In a contactor, this part backs the spring that opens the armature and also stops the armature when open, without giving the coil's flux a path from the armature's steel tail to the steel pivot support. From the pivot line, the support's underside is 10 mm down and takes two M3 screws 24 and 32 mm behind the line, between lock washers 14.8 mm in diameter centred 34 mm behind it and 12.5 mm either side; the tail comes up from below 47 mm behind the line, with about 6 N. The spring needs a seat 16 mm in front and 6.5 mm down, in axes tipped 9.5° with the open armature, has a 4 mm pilot and pushes with 37 to 44 N; the only way there is a window in the armature, 12 mm wide, whose top edge is 15.5 mm down; 2,000 a year.

One strip can do both jobs if it isn't magnetic, so I use stainless 304, 3 mm thick, laser cut and bent at 4 mm inside radius. It needs no plating.

The rear end lies flat under the support, and the tail lands on its underside, 3 mm from the support's steel. Beside the lock washers it narrows to 7 mm; at its full 10 mm it would clear them by only 0.1.

From there it slopes down at 24° through the window, 10 mm wide in the 12 mm opening. It passes about 1.5 mm under the window's top edge, so it also catches the armature if that drops. Then it turns up into a head 16 mm wide, parallel to the open armature, with a 4.1 mm hole for the pilot.

The worst bend is under the head: 44 N at 15 mm on a 10 × 3 section gives 44 N/mm². Both M3 threads are tapped in the strip.

The part in FreeCAD (millimetres):

```python
"""Spring retainer. Non-magnetic: its end stops the armature's tail clear of the frame's iron, to which the tail would cling.
The pivot line lies at y = -76, z = 62; the front is -y and up is +z."""

import math
import FreeCAD as App
import Part
from FreeCAD import Vector

SIDES = (-1, 1)
SHELF_Z = 56
PIVOT, STROKE = (-76, 62), 9.5
ARM_T = 5
GROOVE = 2
ARM_FRONT = GROOVE - ARM_T
SUPPORT_T = 4
SUPPORT_REAR = -26
RETAINER_T, RETAINER_R, RETAINER_W, RETAINER_HEAD_W, RETAINER_SLOPE = 3, 4, 10, 16, 24
RETAINER_SCREWS, RETAINER_KNEE, RETAINER_NECK_W = (-44, -52), -57, 7  # the neck lies between the lock washers
SPRING_D = 10
PILOT_HOLE = 4.1
RETURN_Z = -6.5
RETURN_L = 13

X, Y, Z = Vector(1, 0, 0), Vector(0, 1, 0), Vector(0, 0, 1)


def polar(length, angle, origin=(0, 0)):
    """A side-view point at a distance from origin, in the direction of angle."""
    return origin[0] + length * cos(angle), origin[1] + length * sin(angle)


def sin(angle):
    return math.sin(math.radians(angle))


def cos(angle):
    return math.cos(math.radians(angle))


def edges_along(shape, axis):
    """The edges of a box that run parallel to axis."""
    return [e for e in shape.Edges if e.tangentAt(e.FirstParameter).cross(axis).Length < 1e-6]


SUPPORT_Z = SHELF_Z - SUPPORT_T

seat, knee = ARM_FRONT - RETURN_L, (RETAINER_KNEE, SUPPORT_Z)
top = polar(seat, STROKE, PIVOT)
reach = ((knee[0] - top[0]) * cos(STROKE) + (knee[1] - top[1]) * sin(STROKE)) / cos(RETAINER_SLOPE - STROKE)
heel = polar(-reach, RETAINER_SLOPE, knee)

# The far corners of the bends, on the bisectors
knee_far = polar(RETAINER_T / cos(RETAINER_SLOPE / 2), RETAINER_SLOPE / 2 - 90, knee)
heel_far = polar(
    RETAINER_T / cos(45 + (RETAINER_SLOPE - STROKE) / 2), (RETAINER_SLOPE + STROKE) / 2 - 135, heel
)

# Bent strip
profile = [
    (SUPPORT_REAR, SUPPORT_Z),
    knee,
    heel,
    top,
    polar(-RETAINER_T, STROKE, top),
    heel_far,
    knee_far,
    (SUPPORT_REAR, SUPPORT_Z - RETAINER_T),
]
outline = Part.makePolygon([Vector(-RETAINER_W / 2, y, z) for y, z in profile + profile[:1]])
part = Part.Face(outline).extrude(X * RETAINER_W)
for corner, radius in (
    (knee, RETAINER_R + RETAINER_T),
    (knee_far, RETAINER_R),
    (heel, RETAINER_R),
    (heel_far, RETAINER_R + RETAINER_T),
):
    middle = Vector(0, *corner)
    part = part.makeFillet(radius, [e for e in part.Edges if e.CenterOfMass.distanceToPoint(middle) < 0.01])

# Neck
neck_front = RETAINER_SCREWS[1] + 2
notch_w = RETAINER_W - RETAINER_NECK_W / 2
notches = []
for s in SIDES:
    notch_x = s * (RETAINER_NECK_W / 2 + RETAINER_W) / 2
    notch = Part.makeBox(notch_w, -neck_front, SHELF_Z, Vector(notch_x - notch_w / 2, neck_front, 0))
    notches.append(notch.makeFillet(1, edges_along(notch, Z)))
part = part.cut(notches)

# Head, parallel to the open armature
head_placement = App.Placement(Vector(0, *top), App.Rotation(X, STROKE))
head_h = SPRING_D / 2 + 1 - RETURN_Z
head = Part.makeBox(
    RETAINER_HEAD_W, RETAINER_T, head_h, Vector(-RETAINER_HEAD_W / 2, -RETAINER_T, -head_h)
)
head = head.makeFillet(2, edges_along(head, Y))
head.Placement = head_placement
part = part.fuse(head).removeSplitter()

# Holes
pilot = Part.makeCylinder(PILOT_HOLE / 2, RETAINER_T, Vector(0, 0, RETURN_Z), -Y)
pilot.Placement = head_placement
screws = [
    Part.makeCylinder(3 / 2, SUPPORT_T + RETAINER_T, Vector(0, y, SHELF_Z), -Z)
    for y in RETAINER_SCREWS
]
result = part.cut([pilot] + screws).removeSplitter()
Part.show(result)
```
